At each end of a load wheel's axle, something must keep the axle from moving sideways and hold the wheel's stack of rings together. The axle is 35 mm in diameter and passes through a 15 mm steel plate, ending 1.5 mm inside the plate's outer face. An M12 hexagon bolt, 18 mm across flats, screws into the axle's end. The plate reaches at least 34 mm from the hole's centre in every direction. When the vehicle turns on the spot, the wheel can push sideways with about 5 kN. The place is close to a workshop floor, with dust and some moisture. 96 are needed a year.

A flat ring does this: it bears on the plate round the hole, and the bolt pulls it inward. Because the axle stops 1.5 mm short, the pull goes into the plate and the stack, not into the axle's end.

The outside is 50 mm, which laps the 35 mm hole by 7.5 mm all round and stays on the plate. The bore is 13.5 mm for the M12 bolt. A normal washer for that bolt, 24 mm across, would drop into the hole.

At 5 mm thick, the 5 kN side force shears the ring round the bolt head at 5,000 / (π × 18 × 5) = 18 MPa. Dishing is the harder case: about 180 MPa at the bore, which S235 still bears. Full M12 preload would dish it into the gap, so the drawing must set a lower torque, with threadlocker.

It is laser-cut, tumbled to take off the burr and zinc-plated.

CAD program (build123d, mm):

```python
"""Axle washer."""

from functools import cache
from build123d import *

CLEAR = {3: 3.4, 4: 4.5, 5: 5.5, 6: 6.6, 8: 9, 10: 11, 12: 13.5, 16: 17.5}
WASHER_T = 5


def rounds(diameter, z0, z1, points=((0, 0),), plane=Plane.XY, mode=Mode.ADD):
    """Extrudes a circle at each point from z0 to z1 above a plane."""
    with BuildSketch(plane.offset(z0)) as sketch:
        with Locations(*[tuple(p) for p in points]):
            Circle(diameter / 2)
    extrude(sketch.sketch, amount=z1 - z0, dir=plane.z_dir, mode=mode)


def holes(diameter, z0, z1, points=((0, 0),), plane=Plane.XY):
    rounds(diameter, z0, z1, points, plane, Mode.SUBTRACT)


def plain_ring(bore, outside, height):
    with BuildPart() as part:
        rounds(outside, 0, height)
        holes(bore, 0, height)
    return part.part


@cache
def make_axle_washer():
    return plain_ring(CLEAR[12], 50, WASHER_T)


result = make_axle_washer()
```
